The deck is the level middle of a brick clamp under a robot, with up to 3.9 kN hanging from it; each kilogram costs payload, and 150 are needed a year. From the tool axis, x and y in mm, four 60 mm square posts stand on it at ±205, ±175 and a 100 mm wide hose post at 190, −385, while below it four cylinder brackets, 100 mm wide, join at ±225, ±262 and two roller arms, 50 mm wide, at x = 0 from y = ±320 outward, all permanently. Two removable walls hang below on M10 threads at x = ±112, y = ±245 and ±360; a sensor box sits on top at −202, −283 on M6 at 134 by 44. Pressure switches pass down through it at ±50, −188, and six M12 tool screws on a 200 mm circle are fitted through it from below.

Most of what meets the deck is welded on, so it is mild steel: one laser-cut plate, 570 by 860 by 12 mm. Solid, it would weigh 46 kg. Six windows take out about 17 kg and leave bands where the posts, brackets and walls join.

The middle window, 160 by 570 mm, also lets the pressure switches through. Between it and the side windows run two strips 55 mm wide, and the eight 11 mm holes for the walls' screws lie in line with them. Three corners have a window; the fourth stays solid under the hose post.

The tool screws need a way in from below. Two of the six lie over the middle window. For the other four, 28 mm holes break into its edge as scallops, wide enough for an M12 head. Four M6 threads hold the sensor box.

The part in build123d (millimetres):

```python
"""Clamp deck."""

import math
from collections import namedtuple
from build123d import *

Drill = namedtuple("Drill", "places d depth")
Ream = namedtuple("Ream", "places d depth")
Tap = namedtuple("Tap", "places d depth fine", defaults=(0,))  # fine: the pitch, if it is not coarse
Sink = namedtuple("Sink", "places d depth")  # counterbore
Seat = namedtuple("Seat", "floor d height cored mouth spigot register", defaults=(0, 0, 0, False))
Trench = namedtuple("Trench", "places d length depth")  # a milled groove d wide, from an edge along x
Pocket = namedtuple("Pocket", "places d length depth")  # milled, d wide and along x, round the middle of its mouth
Undercut = namedtuple("Undercut", "places d length depth")  # the wide part of a T-slot, likewise
Guide = namedtuple("Guide", "wall z length blocks")  # a profile rail: its wall's inner face, its height, and its carriages' places
PITCH = {3: 0.5, 4: 0.7, 5: 0.8, 6: 1, 8: 1.25, 10: 1.5, 12: 1.75, 16: 2, 20: 2.5}


def up(z, x=0, y=0):
    return Location((x, y, z))


def polar(r, angle, about=(0, 0)):
    return about[0] + r * math.cos(math.radians(angle)), about[1] + r * math.sin(math.radians(angle))


def spots(at, points):
    return [at * Pos(*p) for p in points]


def ring(at, circle, count, start=None):
    return spots(at, [polar(circle / 2, (180 / count if start is None else start) + 360 * k / count) for k in range(count)])


def grid(at, dx, dy):
    return spots(at, [(x * dx / 2, y * dy / 2) for x in (-1, 1) for y in (-1, 1)])


def box_corners(x0, x1, y0, y1, r):
    return [(x0, y0, r), (x1, y0, r), (x1, y1, r), (x0, y1, r)]


LEAD_IN = 0.8
TRENCH_R = 8  # in the closed end of a milled groove
TOOL_CIRCLE = 200
TOOL_SCREWS = 6
ALU_T = 20
DECK_SIZE, DECK_T = (570, 860), 12
DECK_WINDOWS = [box_corners(-80, 80, -285, 285, 20), box_corners(135, 255, -125, 125, 20), box_corners(-255, -135, -125, 125, 20), box_corners(-255, -135, -400, -325, 20), box_corners(-255, -135, 295, 400, 20), box_corners(135, 255, 295, 400, 20)]
JAW_GUIDE = Guide(102, -290, 770, (70, 300))
WALL_SCREWS = (-360, -245, 245, 360)
SENSOR_BOX_AT = up(DECK_T, -202, -283)
SENSOR_BOX_PITCH = (134, 44)
DECK_SCREWS = [up(DECK_T, side * (JAW_GUIDE.wall + ALU_T / 2), y) for side in (1, -1) for y in WALL_SCREWS]
DECK_CUTS = [Tap(grid(SENSOR_BOX_AT, *SENSOR_BOX_PITCH), 6, DECK_T + 2), Drill(DECK_SCREWS, 11, DECK_T + 1)]


def rounded(corners):
    """A face through corners (x, y, radius)."""
    with BuildSketch() as sketch:
        Polygon(*[c[:2] for c in corners], align=None)
        for x, y, r in corners:
            if r:
                fillet(sketch.vertices().sort_by_distance((x, y, 0))[0], r)
    face = sketch.face()
    return face if face.normal_at().Z > 0 else -face


def disc(r, at=(0, 0)):
    return Face(Wire.make_circle(r, Plane((*at, 0))))


def prism(face, z0, z1, at=Location()):
    return Solid.extrude(face, (0, 0, z1 - z0)).moved(at * up(z0))


def lathed(points):
    return Solid.revolve(Face(Wire.make_polygon([(r, 0, z) for r, z in points])), 360, Axis.Z)


def pilot(hole):
    """Diameter and depth of the drill that starts a hole."""
    if isinstance(hole, Tap):
        pitch = hole.fine or PITCH[hole.d]
        return round(hole.d - pitch, 2), hole.depth + 2 * pitch
    return (hole.d - (0.25 if hole.d > 13 else 0.15), hole.depth + 1) if isinstance(hole, Ream) else (hole.d, hole.depth)


def cutters(features):
    """What machining takes away for a list of seats, grooves and holes."""
    tools = []
    for f in features:
        r = f.d / 2
        if isinstance(f, Seat):
            wall = [(r, f.mouth - LEAD_IN), (r + LEAD_IN + 0.2, f.mouth + 0.2)] if f.mouth else [(r, f.height)]
            tools.append(lathed([(f.spigot / 2, 0), (r, 0), *wall, (f.spigot / 2, wall[-1][1])]).moved(f.floor))
            continue
        if isinstance(f, Trench):
            tools += [prism(rounded(box_corners(-2 * TRENCH_R, f.length, -r, r, TRENCH_R)), -f.depth, 1, p) for p in f.places]
            continue
        if isinstance(f, (Pocket, Undercut)):
            tools += [prism(oblong(f.length, f.d, TRENCH_R), -f.depth, int(isinstance(f, Pocket)), p) for p in f.places]
            continue
        d, depth = pilot(f)
        step = [(d / 2, -f.depth), (d / 2, -depth)] if d < f.d else []
        point = 0 if isinstance(f, Sink) else 0.3 * d
        tool = lathed([(0, 1), (r, 1), (r, -f.depth), *step, (0, -depth - point)])
        tools += [tool.moved(p) for p in f.places]
    return tools


def plate(face, thickness, windows=(), cuts=()):
    with BuildPart() as piece:
        with BuildSketch():
            add(face)
            for window in windows:
                add(window, mode=Mode.SUBTRACT)
        extrude(amount=thickness)
        if cuts:
            add(cutters(cuts), mode=Mode.SUBTRACT)
    return piece.part


def oblong(w, h, r, at=(0, 0)):
    return rounded(box_corners(at[0] - w / 2, at[0] + w / 2, at[1] - h / 2, at[1] + h / 2, r))


access = [disc(14, tuple(p.position)[:2]) for p in ring(up(0), TOOL_CIRCLE, TOOL_SCREWS)]  # for the tool screws

result = plate(oblong(*DECK_SIZE, 15), DECK_T, [*map(rounded, DECK_WINDOWS), *access], DECK_CUTS)
```
